- Job: passes up to 1.5 A at 24 V from a charging station to a robotic mower that drives up to it. Two per station, 40,000 a year.
- Seat: a plastic head with a hexagonal pocket, 8.2 mm across flats and 1.5 mm deep. Measure from the pocket's floor.
- Behind the floor: 6 mm of plastic with a 4.3 mm hole, then washers, two M4 nuts and a cable terminal, 8.5 mm in all. The nuts are tightened from the rear, and nobody should have to hold the pin in front.
- In front: the mower's spring leaf presses upward with 4 N, 44.5 mm out, on a line 3 mm below the pin's axis. It slides on from the free end with about 4 N of push.
- Surroundings: outdoors, wet, touched by clippings.

The pin must conduct, stay clean in the wet and be cheap at 40,000 a year. Brass C260 heads well and carries the current easily; nickel plating protects the sliding surface.

The leaf's contact line sets the diameter at 6 mm. The pin reaches 52.5 mm out from the pocket's floor, so the leaf rests on its full diameter, and its last 4 mm taper to 3.6 mm to lead the leaf on. Bending is slight: even if the M4 thread's 3.1 mm core took it all, 4 N × 44.5 mm would give about 60 MPa.

The collar is headed with the pin and trimmed to a hexagon, 8 mm across flats and 2 mm high. In its pocket it stops the pin from turning while the nuts are tightened from behind. The M4 end is 16 mm long, which covers the 14.5 mm of plastic, washers, nuts and terminal.

CAD program (build123d, mm):

```python
"""Charging pin."""

from math import cos, radians, sin, tan
from build123d import *

CHARGE_D = 6
CHARGE_TIP_X = 288
CHARGE_COLLAR = (8, 2)
CHARGE_THREAD = 16
HEAD_X = 344
CHARGE_HEAD_T = 5
CHARGE_SEAT_X = HEAD_X - CHARGE_HEAD_T + 1.5  # floor of the pockets that keep the pins from turning


def ring(r, count, start=0, x=0):
    return [(x + r * cos(radians(start + 360 * k / count)), r * sin(radians(start + 360 * k / count))) for k in range(count)]


def hexagon(flats_apart, x=0, y=0):
    return [(u, v + y) for u, v in ring(flats_apart / 2 / cos(radians(30)), 6, 0, x)]


def corner_ways(corners):
    """Each corner with the directions in which the outline reaches and leaves it."""
    points = [Vector(*c[:2]) for c in corners]
    return [(p, (p - points[k - 1]).normalized(), (points[(k + 1) % len(points)] - p).normalized()) for k, p in enumerate(points)]


def grown(corners, grow):
    """An outline of corners (u, v, radius), anticlockwise and moved outward all round."""
    if sum(a[0] * b[1] - b[0] * a[1] for a, b in zip(corners, [*corners[1:], corners[0]])) < 0:
        corners = corners[::-1]
    out = []
    for corner, (p, a, b) in zip(corners, corner_ways(corners)):
        p += Vector(a.Y + b.Y, -a.X - b.X) * (grow / (1 + a.dot(b)))
        out.append((p.X, p.Y, max(corner[2] + (grow if a.cross(b).Z > 0 else -grow), 0.4) if any(corner[2:]) else 0))
    return out


def sketch(corners, at=0, grow=0, plane=Plane.XY):
    """The face inside an outline with rounded corners, on a plane's offset."""
    corners, turns = grown(corners, grow), []
    for (_, _, r), (p, a, b) in zip(corners, corner_ways(corners)):
        half = radians(a.get_angle(b)) / 2
        turns.append((p - a * r * tan(half), p + (b - a).normalized() * r * (1 / cos(half) - 1), p + b * r * tan(half)) if r else (p,))
    edges = []
    for turn, after in zip(turns, [*turns[1:], turns[0]]):
        edges += [Edge.make_three_point_arc(*turn)] if len(turn) > 1 else []
        edges.append(Edge.make_line(turn[-1], after[0]))
    return plane.offset(at) * Face(Wire(edges))


def turned(profile, mode=Mode.ADD, arc=360, start=0):
    """Revolves a profile (r, z, radius) about z."""
    return revolve(sketch(profile, plane=Plane.XZ).rotate(Axis.Z, start), Axis.Z, arc, mode=mode)


CHARGE_L = CHARGE_SEAT_X - CHARGE_TIP_X


def charging_pin_profile(thread_d=4):
    r, collar = CHARGE_D / 2, 0.6 * CHARGE_COLLAR[0]
    return [(0, -CHARGE_THREAD), (thread_d / 2 - 0.4, -CHARGE_THREAD), (thread_d / 2, 0.5 - CHARGE_THREAD), (thread_d / 2, 0), (collar, 0), (collar, CHARGE_COLLAR[1]), (r, CHARGE_COLLAR[1]), (r, CHARGE_L - 4), (r - 1.2, CHARGE_L), (0, CHARGE_L)]


with BuildPart() as p:
    turned(charging_pin_profile())
    extrude(sketch(hexagon(CHARGE_COLLAR[0]), -CHARGE_THREAD), CHARGE_THREAD + CHARGE_L, mode=Mode.INTERSECT)

result = p.part
```
